Four brackets hold the front plates of a switchboard at a fixed distance from its mounting pan. Two carry a ledge; the other two stop a hinged cover and take its hand screws. Distances count forward from the pan and sideways from the board's centre line.

- The pan has M5 threads at 212 and 232 mm.
- Each bracket gives an M5 thread at 263 mm, with its seat 174.5 mm forward.
- A hand may push on that seat with 100 N.
- At the upper pair, a guard plate is lowered over the brackets to 110 mm forward. Its openings run from 242 to 276 mm sideways and are 22 mm high, centred on the threads.
- One design must serve left and right.
- They stay dry, inside a gasketed cabinet.
- 8,000 a year; small dies can be paid for.

The seat lies 31 mm further out than the nearer pan screw, so the bracket is a Z: foot inward, riser, seat outward. At 8,000 a year a progressive die pays, and it makes the piece in one pass from galvanised strip. In a dry cabinet the cut edges need no further coat.

The strip is 3 mm thick and 18 mm wide. A push of 100 N acts 21 mm outside the line where the foot leaves the pan, and bends it there with 2,100 N mm; over 18 x 3² / 6 = 27 mm³ that is 78 MPa.

Riser and seat lie between 245 and 272 mm, so the guard plate's opening passes over them with at least 2 mm all round.

Two 5.5 mm holes in the foot, 20 mm apart, keep the bracket from turning when the front screw is tightened. The seat has a 6.4 mm hole for a pressed-in M5 nut. The piece is symmetrical across its width, so it can be turned round for the other side.

The part in CadQuery (millimetres):

```python
"""Standoff.

X counts outward from the riser's outer face, which lies 248 mm from the board's centre line; Z counts forward from the pan.
"""

import cadquery as cq

THIN = 1.5
CLEAR = 5.5
SCREW_EDGE = 8  # from a screw to the end of its tab
CLINCH_HOLE = 6.4
FRONT = 176  # cover and ledge
FRONT_SCREW_X = 263
STANDOFF_X, STANDOFF_W, STANDOFF_T, STANDOFF_SCREW_XS = 248, 18, 3, (212, 232)

top = FRONT - THIN
toe, tip = STANDOFF_SCREW_XS[0] - SCREW_EDGE - STANDOFF_X, FRONT_SCREW_X + STANDOFF_W / 2 - STANDOFF_X

standoff = (
    cq.Workplane("XZ")
    .polyline([
        (toe, 0),
        (0, 0),
        (0, top - STANDOFF_T),
        (tip, top - STANDOFF_T),
        (tip, top),
        (-STANDOFF_T, top),
        (-STANDOFF_T, STANDOFF_T),
        (toe, STANDOFF_T),
    ])
    .close()
    .extrude(STANDOFF_W / 2, both=True)
)

# inner, then outer radius of each bend
for x, z, r in [
    (-STANDOFF_T, STANDOFF_T, STANDOFF_T),
    (0, 0, 2 * STANDOFF_T),
    (0, top - STANDOFF_T, STANDOFF_T),
    (-STANDOFF_T, top, 2 * STANDOFF_T),
]:
    standoff = standoff.edges("|Y").edges(cq.selectors.NearestToPointSelector((x, 0, z))).fillet(r)

screws = (
    cq.Workplane("XY")
    .pushPoints([(x - STANDOFF_X, 0) for x in STANDOFF_SCREW_XS])
    .circle(CLEAR / 2)
    .extrude(STANDOFF_T)
)
clinch = cq.Workplane("XY").center(FRONT_SCREW_X - STANDOFF_X, 0).circle(CLINCH_HOLE / 2).extrude(top)

result = standoff.cut(screws).cut(clinch)
```
